A towed sea-going sledge has a steel hoop at each end of its cross beam, and this part ties the hoop to the beam's socket. The socket is a steel tube 96 mm in outside diameter. Taking its axis as datum, the hoop's crown is an arc of 200 mm outside radius, centred 260 mm below and 12 mm ahead; the hoop's bar is 60 mm wide. Two of these parts share each joint, 25 mm to either side of the bar's middle. Together they pass up to 1 kN between beam and hoop, in any direction in the hoop's plane. Eight are needed a year, for use in salt water.

The socket floats about 12 mm above the hoop, so the part has to grip one round and sit on another. I cut it from 6 mm S235 plate by laser, which makes both curves in one pass, and weld it to both.

A 96.3 mm hole slips over the socket and sets its height before welding. The ring round it has a 57 mm radius, leaving nearly 9 mm of steel. With 500 N on each plate, the two sides of the ring see about 5 MPa.

Below, the outline spreads to a foot about 150 mm long on the hoop, so a fore-and-aft pull is spread along the weld. At 25 mm off the middle, a 6 mm plate still lies 2 mm inside the bar's edge. A 12 mm hole goes through the forward side. After welding the plate is painted.

The model, in CadQuery:

```python
"""Socket cheek. The origin lies 510 mm straight below the socket's axis; x points aft and y up."""

import cadquery as cq

BAR_T = 6
CROWN, CROWN_R = (-12, 250), 197
BEAM_HEIGHT = 510
SOCKET_D = 96
CHEEK_R = 57
CHEEK_T = 6
CHEEK_HOLE = (-62, 463)
CHEEK_FOOT = [(-50, 505), (-79, 470), (-85, 425), (72, 420), (50, 490)]

foot = (
    cq.Workplane("XY")
    .polyline(CHEEK_FOOT)
    .close()
    .extrude(CHEEK_T)
    .edges(cq.selectors.NearestToPointSelector((*CHEEK_FOOT[1], CHEEK_T / 2)))
    .fillet(20)
)
ring = cq.Workplane("XY").center(0, BEAM_HEIGHT).circle(CHEEK_R).extrude(CHEEK_T)
socket = cq.Workplane("XY").center(0, BEAM_HEIGHT).circle(SOCKET_D / 2 + 0.15).extrude(CHEEK_T)
crown = cq.Workplane("XY").center(*CROWN).circle(CROWN_R + BAR_T / 2).extrude(CHEEK_T)
hole = cq.Workplane("XY").center(*CHEEK_HOLE).circle(6).extrude(CHEEK_T)

result = foot.union(ring).cut(socket).cut(crown).cut(hole)
```
